On top of the lifter's handle frame a padded hoop folds out, made of stainless tube 20 mm in diameter. At the middle of its crossbar the operator can fix the end of a steadying strap, 50 mm wide, with an eyelet in it. The padding, 27 mm in diameter, leaves 64 mm of the tube bare there. We need the small piece that presses the strap's end down.

A hand knob with an M6 stud passes through this piece, the eyelet and the tube. Its base is 18 mm across. The strap leaves toward the load, square to the tube. It only steadies the pane and never carries it, so hand force is all there is.

Gloves and straps rub over the piece all day, in rain too, so no sharp corners and nothing that flakes. 60 a year.

The knob's 18 mm base alone would pinch the strap at one spot and let it twist. A flat plate spreads the pressure: 60 mm along the tube, which covers the 50 mm strap with 5 mm to spare on each side.

Across the tube it is 96 mm long, and the hole is off centre. 58 mm point toward the load, over the strap where it leaves, and 38 mm lie behind.

It is 2 mm stainless 304, laser-cut. A painted plate would soon be rubbed bare by the strap and would rust; this one needs no coating and matches the tube. The corners have a 6 mm radius for gloves and webbing. The laser leaves the edges square, and they would cut gloves and fray the strap, so all of them, the hole's too, are deburred and rounded to 0.5 mm on both faces. The single hole is 6.6 mm, so the M6 stud passes freely and the plate can turn to follow the strap before the knob is tightened, by about 10 degrees either way: its sides lie 2 mm from the padding and then meet it.

The part in build123d (millimetres):

```python
"""Stay plate."""

import math
from build123d import *

COVER_T = 2
EDGE_R = 0.5


def polar(radius, degrees, centre=(0, 0)):
    return centre[0] + radius * math.cos(math.radians(degrees)), centre[1] + radius * math.sin(math.radians(degrees))


def heading(a, b):
    return math.degrees(math.atan2(b[1] - a[1], b[0] - a[0]))


def tangent(a, b):
    """The heading of the tangent from circle a to circle b, each (x, y, r); r is negative where the path turns right."""
    return heading(a, b) - math.degrees(math.asin((b[2] - a[2]) / math.dist(a[:2], b[:2])))


def wrap_edges(circles):
    circles = [(*c, 0)[:3] for c in circles]
    ways = [tangent(a, b) for a, b in zip(circles, circles[1:] + circles[:1])]
    edges = []
    for k, (c, after) in enumerate(zip(circles, circles[1:] + circles[:1])):
        way_in, way_out = ways[k - 1], ways[k]
        sweep = (way_out - way_in) % 360 if c[2] > 0 else -((way_in - way_out) % 360)
        if c[2]:
            edges.append(Edge.make_three_point_arc(*(polar(c[2], way_in + sweep * part - 90, c) for part in (0, 0.5, 1))))
        edges.append(Edge.make_line(polar(c[2], way_out - 90, c), polar(after[2], way_out - 90, after)))
    return edges


def wrap(*circles):
    """The face inside a band laid anticlockwise round points (x, y) and circles (x, y, r)."""
    return Face(Wire(wrap_edges(circles)))


def turn_at(a, b, c):
    return (heading(b, c) - heading(a, b) + 180) % 360 - 180


def outline(*corners):
    """A polygon whose corners (x, y) are sharp and (x, y, r) round."""
    circles = []
    for a, b, c in zip(corners[-1:] + corners[:-1], corners, corners[1:] + corners[:1]):
        turn = turn_at(a, b, c)
        r = math.copysign((*b, 0)[2], turn)
        circles.append((*polar(r / math.cos(math.radians(turn / 2)), heading(a, b) + turn / 2 + 90, b), r))
    return wrap(*circles)


def holes(d, *centres):
    """Cuts round holes in the open sketch."""
    with Locations(*centres):
        Circle(d / 2, mode=Mode.SUBTRACT)


CLEAR = {3: 3.4, 4: 4.5, 5: 5.5, 6: 6.6, 8: 9, 10: 11}


def plain_plate(shape, t, *bores):
    """A flat piece with holes (d, centre, ...)."""
    with BuildPart() as plate:
        with BuildSketch():
            add(shape)
            for d, *centres in bores:
                holes(d, *centres)
        extrude(amount=t / 2, both=True)
    return plate.part


with BuildPart() as stay_plate:
    add(plain_plate(outline((-38, -30, 6), (58, -30, 6), (58, 30, 6), (-38, 30, 6)), COVER_T, (CLEAR[6], (0, 0))))
    levels = stay_plate.edges().group_by(Axis.Z)
    fillet(levels[0] + levels[-1], EDGE_R)  # both faces, for gloves and the strap

result = stay_plate.part
```
